- Inner end of a drone's removable arm: it plugs into the body, and the arm's wires pass through it.
- Datum: mouth of the body's socket, z = 0, z outward.
- Socket: bore 34 mm, 39 mm deep, flat face at z = 0. It has a 2.6 mm hole at radius 19.3 for a clocking pin, which this part holds.
- Arm: aluminium tube 40 mm outside, 1 mm wall, starting at z = 4. Four M2.5 screws pass through its wall at z = 28, at 45° to the pin.
- A threaded collar presses inward on this part at z = 4. Its lip has a bore of 40.6 mm, and the room behind the lip is 45.5 mm across. Its M45 x 1.5 thread, 43.4 mm inside, has to slide over this part.
- A plug carrier 28.8 mm across, with a lug at radius 15, goes in the inner end. Its flange, 1.5 mm thick, lies on that end, and the socket's own carrier has the same flange on the socket's floor.
- Load: 14.4 N m of bending. Rain must stay out.
- 360 a year.

Nearly everything about this part is round and concentric, so I turn it from 6061-T6 tube, with a few milled and drilled features after.

The nose is 33.95 mm in the 34 mm bore and 35 mm long. That length resists tilting even if the collar works loose. A 43 mm flange, 4 mm thick, is what the collar clamps against the socket's face.

An O-ring groove sits 6 mm inside the mouth. At 31.6 mm across it squeezes a 1.5 mm cord to 1.2 mm. It is also the weakest section: with the 29 mm bore it has a modulus of 900 mm³, so 14.4 N m gives 16 MPa.

The tail is 37.8 mm, which leaves 0.1 mm all round for adhesive in the tube, and 34 mm long. Four tapped M2.5 holes back up the bond.

The pin's hole is reamed through the flange and would cut into the tail, so a 35.8 mm neck lets the reamer run out. A notch in the nose clocks the plug carrier to the pin.

The model, in FreeCAD:

```python
"""Spigot."""

import math
import FreeCAD as App
import Part
from FreeCAD import Vector

GLUE_GAP = 0.1
SOCKET_BORE = 34
COUPLING_BORE = 29
NOSE_D, NOSE_LENGTH = SOCKET_BORE - 0.05, 35
FLANGE_D, FLANGE_T = 43, 4
TAIL_LENGTH, TAIL_BORE, TAIL_NECK_D, TAIL_NECK_W = 34, 31, 35.8, 3
GROOVE_Z = -6
GROOVE_W = 2
GROOVE_D = 31.6
KEY_R = 19.3
KEY_D = 2.5
LEAD_IN = 0.5
LOCK_ANGLES = (45, 135, 225, 315)
ARM_SCREW_Z = 28
LUG_R, LUG_NOTCH, LUG_LENGTH = 15, 3.175, 2.5  # a lug on each carrier lies in a notch in line with the key
ARM_D = 40
ARM_WALL = 1
TAIL_D = ARM_D - 2 * ARM_WALL - 2 * GLUE_GAP


def sin(degrees):
    return math.sin(math.radians(degrees))


def cos(degrees):
    return math.cos(math.radians(degrees))


def polar(radius, degrees):
    return radius * cos(degrees), radius * sin(degrees)


nose, flange, tail, bore, end = NOSE_D / 2, FLANGE_D / 2, TAIL_D / 2, COUPLING_BORE / 2, FLANGE_T + TAIL_LENGTH
profile = [
    (bore + LEAD_IN, -NOSE_LENGTH),
    (nose - LEAD_IN, -NOSE_LENGTH),
    (nose, 3 * LEAD_IN - NOSE_LENGTH),
    (nose, GROOVE_Z - GROOVE_W / 2),
    (GROOVE_D / 2, GROOVE_Z - GROOVE_W / 2),
    (GROOVE_D / 2, GROOVE_Z + GROOVE_W / 2),
    (nose, GROOVE_Z + GROOVE_W / 2),
    (nose, 0),
    (flange, 0),
    (flange, FLANGE_T),
    (TAIL_NECK_D / 2, FLANGE_T),  # the key's reamer runs out into this neck
    (TAIL_NECK_D / 2, FLANGE_T + TAIL_NECK_W),
    (tail, FLANGE_T + TAIL_NECK_W),
    (tail, end - LEAD_IN),
    (tail - LEAD_IN, end),
    (TAIL_BORE / 2 + LEAD_IN, end),
    (TAIL_BORE / 2, end - LEAD_IN),
    (TAIL_BORE / 2, FLANGE_T + 2 * TAIL_NECK_W),
    (bore, FLANGE_T + TAIL_NECK_W),
    (bore, LEAD_IN - NOSE_LENGTH),
]
points = [Vector(x, 0, z) for x, z in profile]
face = Part.Face(Part.makePolygon(points + points[:1]))
part = face.revolve(Vector(0, 0, 0), Vector(0, 0, 1), 360)

cuts = [Part.makeCylinder(KEY_D / 2, FLANGE_T, Vector(KEY_R, 0, 0))]
# notch for the carrier's lug
cuts.append(Part.makeBox(2 * LUG_NOTCH, LUG_NOTCH, LUG_LENGTH + 0.5,
                         Vector(LUG_R - LUG_NOTCH, -LUG_NOTCH / 2, -NOSE_LENGTH)))
for a in LOCK_ANGLES:
    cuts.append(Part.makeCylinder(1.25, 7, Vector(*polar(tail - 6, a), ARM_SCREW_Z), Vector(*polar(1, a), 0)))  # M2.5

result = part.cut(cuts)
Part.show(result)
```
